The end cap of an air actuator must be anchored to the back of a cloth thumb sleeve. The cap has two parallel legs, 12 mm long, 6 mm apart inside and 8.8 mm outside, each with a 0.7 mm outward catch. It leans 7° lengthwise to the cloth. From the point on the cloth under the legs' middle, measured square to the cap's sole, the sole stands 3.2 mm up, the catches' upper shoulders 1.6 mm and the leg ends 0.1 mm. The actuator pushes along the thumb with up to 13 N, 13.1 mm above the cloth. We need 100,000 a year.

Two jobs meet here: a snap for hard legs and a flange that a needle can pass. TPU is tough and soft enough for both, and injection moulding forms the catches.

The pad is 18 × 15.2 mm and 1 mm thick, which leaves a 2.5 mm flange along each side for the seams. On it stands a socket 13 mm wide whose top leans 7° to meet the sole. Its throat is 9 mm wide and opens to 10.4 mm under two ledges that hold the catches. The thrust tips the foot with 13 N × 13.1 mm = 0.17 N m; over about two thirds of the legs' length this lifts the catches with 21 N. End walls of 1.2 mm tie the two sides together, so they can't spread freely.

The socket is open below. This lets the mould form square ledges, and gives room to the leaning legs, whose lower ends press 0.6 mm into the cloth.

The part in CadQuery (millimetres):

```python
"""Thumb foot. The anchor foot of the thumb's tip, which stands lower than a finger's"""

import math
import cadquery as cq

DRAFT = 1
ARC_R, STEP = 86, 14  # radius of the bellows' axis, and the angle from clip to clip
SEAT_R = 72  # from the arc's centre to the back of each sleeve
CLIP_BOTTOM = -9.5
LEGS_W = 8.8
CATCH = 0.7
CATCH_Z = -11.1
ANCHOR_LEG_L = 12
SOCKET_PLAY = 0.1
SOCKET_WALL = 1.2
PAD_W, PAD_T, PAD_RIM, FOOT_W = 18, 1, 0.3, 13  # the pad is 15.2 long: the socket's 14.6 and a rim at each end
FOOT_DROP = ARC_R - SEAT_R / math.cos(math.radians(STEP / 2))
LEAN = cq.Location((0, 0, 0), (1, 0, 0), -STEP / 2) * cq.Location((0, 0, FOOT_DROP))  # a clip leans by half a step on its straight sleeve
TIP_SHIFT = 3  # the long foot is set away from the knuckle, on to the nail
THUMB_RAISE = -2 * TIP_SHIFT * math.sin(math.radians(STEP / 2))  # a finger's cap leans the other way on its sleeve; the thumb's stands 0.7 lower than that
leg_l = ANCHOR_LEG_L
raised = THUMB_RAISE

throat, chamber, long = LEGS_W / 2 + SOCKET_PLAY, LEGS_W / 2 + CATCH + SOCKET_PLAY, leg_l + 2 * (SOCKET_PLAY + SOCKET_WALL)
side = [(chamber, -2 * FOOT_DROP), (chamber, CATCH_Z + SOCKET_PLAY / 2), (throat, CATCH_Z + SOCKET_PLAY / 2), (throat, CLIP_BOTTOM - 0.3), (throat + 0.3, CLIP_BOTTOM), (throat + 0.3, 0)]
holder = LEAN * cq.Location((0, 0, raised))

above = cq.Workplane("XY", origin=(0, 0, PAD_T / 2)).box(2 * PAD_W, 2 * PAD_W, FOOT_DROP, centered=(True, True, False))
foot = (
    cq.Workplane(cq.Plane(holder))
    .workplane(offset=CLIP_BOTTOM)
    .workplane(invert=True)
    .placeSketch(cq.Sketch().rect(FOOT_W, long).vertices().fillet(1))
    .extrude(FOOT_DROP, taper=-DRAFT)
    .intersect(above)
)
pad = cq.Workplane("XY").rect(PAD_W, long + 2 * PAD_RIM).extrude(PAD_T).edges("|Z").fillet(1.5)
slot = (
    cq.Workplane(cq.Plane(holder * cq.Plane.named("XZ").location))
    .polyline(side + [(-x, z) for x, z in reversed(side)])
    .close()
    .extrude(leg_l / 2 + SOCKET_PLAY, both=True)
)

result = foot.union(pad).cut(slot)
```
